- A sprung ankle in a walking exoskeleton swings 10° each way. This part softens the last degree before metal meets metal.
- It sits in a pocket on either side of the ankle lever's tail: round-ended, 17 × 10 mm and 4 mm deep, with its centre 51 mm from the ankle's axis.
- The flat flank of the frame closes on the tail and at the stop lies flush over the pocket, all but a strip 0.75 mm wide along the side nearest the axis, where the flank ends in a sharp edge. The part must then be wholly inside.
- The metal stop carries the remaining load.
- It may be struck at every step, indoors, with traces of grease.
- 400 pieces a year, four to a machine.

One degree at 51 mm is 51 × tan 1° = 0.9 mm, so the buffer should stand about 1 mm proud of its pocket. With the pocket 4 mm deep, 5 mm sheet does it.

Rubber hardly changes volume, so what is pushed in at the top must find room at the sides. A round-ended piece of 14 × 8 mm holds 98 mm² × 5 = 491 mm³. The pocket holds 148 mm² × 4 = 594 mm³. The buffer can therefore bulge and disappear completely, and the metal faces meet. A piece that filled the pocket's outline would be solid before the stop closed.

NBR resists the grease, and a hard grade of 90 Shore A gives a useful force in so short a stroke. The shape is flat, so it is cut from sheet and bonded to the pocket's floor. It goes in the middle of the pocket or a little farther from the axis, never nearer. The pocket leaves 1 mm beside it and the flank stops 0.75 mm short of the pocket's side, so the flank's edge passes only 0.25 mm beyond the unpressed buffer and would cut into one that sits closer to the axis.

Even in the middle it isn't safe from that edge as drawn. Pressed to 4 mm, the buffer covers 491 / 4 = 123 mm² instead of 98, and 25 mm² more round a rim of 37 mm is a swelling of about 0.6 mm. On a greasy flank the rubber slides out under the sharp edge, which can nick it at every step. The edge on the frame must therefore be rounded to 0.3 mm, on both flanks.

The model, in CadQuery:

```python
"""Ankle buffer."""

import cadquery as cq

BUFFER_Y = -51
ANKLE_BUFFER = (14, 8, 5)

length, width, t = ANKLE_BUFFER

result = cq.Workplane("XY").center(0, BUFFER_Y).slot2D(length, width).extrude(t)
```
